In a line trimmer's spinning head, the spool is locked to a cup. Pressing this button from the side must free it, so that line can be drawn out by hand.

Datum: the head's axis, x outward along the button, z up.

- Cup: outer radius 32, inner radius about 29.4, ceiling at z = 93. Its wall has a slot 7.9 mm wide, open below.
- Two guide ribs under the ceiling leave 12.5 mm between them. Stops face outward at x = 11.5.
- Spool below: top at z = 85. Eight gaps, 5.6 mm wide, lie between teeth 2.4 mm high, from 23.5 to 27 mm radius.
- Coil spring, 4.2 mm outside, pushing outward from x = 7.3 at z = 90.6, 13.7 mm long when fitted.
- 8,500 rpm: it must never unlock while running.
- Grit and plant juice. Goes in from below.
- 60,000 a year.

Speed should help the lock, so the button locks in its outer position. It weighs about 1 g at a radius near 25 mm. At 8,500 rpm that throws it outward with some 20 N on top of the spring.

It is a flat slide of plain nylon, 5 mm thick and 12 mm wide, moulded, and it runs between the ribs without grease. Its rounded shoulder stops against the inside of the cup. A narrower head, 7.4 mm wide, passes the slot and stands 4.5 mm proud for a finger.

Underneath, a 5 mm tooth reaches out to 26.7 mm radius and fills one gap of the spool. Pressed 4 mm in, the slide meets the stops and the tooth ends at 22.7 mm, its corners 0.6 mm inside the spool's teeth. The spool then turns freely.

A pocket in the top holds the spring. A second one hollows out the head.

The model, in CadQuery:

```python
"""Release button. Its tooth locks the spool, and spinning throws it outward, which keeps it locked; pressed, it lets line be drawn out. Origin: on the head's axis, 93 below the cup's ceiling."""

import math
import cadquery as cq

RIB_DRAFT = math.tan(math.radians(0.6))
TRAY_WALL = 2.5
TRAY_CORNER = TRAY_WALL / 2
HEAD_R = 32
HEAD_Z = (58, 65, 96)
SPOOL_Z = (HEAD_Z[1] + 0.2, 85)
SPOOL_R = 27
BUTTON_X = (15.5, 36.5)
BUTTON_WIDE = (12, 7.4, 5)
BUTTON_Z = (87.8, 92.8)
BUTTON_SPRING_AT = (7.3, 21, 90.6)  # from x, to x, z


def oblong(wide, long, r, inset=0.0):
    sketch = cq.Sketch().rect(wide - 2 * inset, long - 2 * inset)
    return sketch.vertices().fillet(r - inset).reset() if r else sketch


def drafted(x, wide, long, r, root, tip):
    """A block that narrows from its root to its tip."""
    narrow = oblong(wide, long, r, abs(tip - root) * RIB_DRAFT)
    return (
        cq.Workplane("XY", origin=(x, 0, root))
        .placeSketch(oblong(wide, long, r), narrow.moved(cq.Location(cq.Vector(0, 0, tip - root))))
        .loft(ruled=True)
    )


def peg(d, root, tip):
    """A round boss or core, d across at its tip."""
    return (
        cq.Workplane("XZ")
        .polyline([(0, root), (d / 2 + abs(tip - root) * RIB_DRAFT, root), (d / 2, tip), (0, tip)])
        .close()
        .revolve(360, (0, 0, 0), (0, 1, 0))
    )


BUTTON_COIL = (4.2, 0.4, BUTTON_SPRING_AT[1] - BUTTON_SPRING_AT[0])

(near, far), (slide, head, tooth), (low, high), (_, seat, z) = BUTTON_X, BUTTON_WIDE, BUTTON_Z, BUTTON_SPRING_AT
rim = peg(2 * HEAD_R - 5.32, high, low).faces(">Z").edges().fillet(TRAY_CORNER)

result = (
    drafted(near + 10, 20, slide, 0, high, low)
    .intersect(rim)
    .union(drafted((seat + far) / 2, far - seat, head, 1.5, high, low))
    .union(drafted((near + SPOOL_R) / 2, SPOOL_R - near - 0.6, tooth, 0, low + 1, SPOOL_Z[1] + 0.3))
    .cut(drafted(seat - 4, 8 + 0.1, BUTTON_COIL[0] + 0.7, 0, high + 1, z - BUTTON_COIL[0] / 2 - 0.1))
    .cut(drafted((seat + far) / 2, far - seat - 4, head - 3.6, 0, high + 1, low + 1.6))
)
```
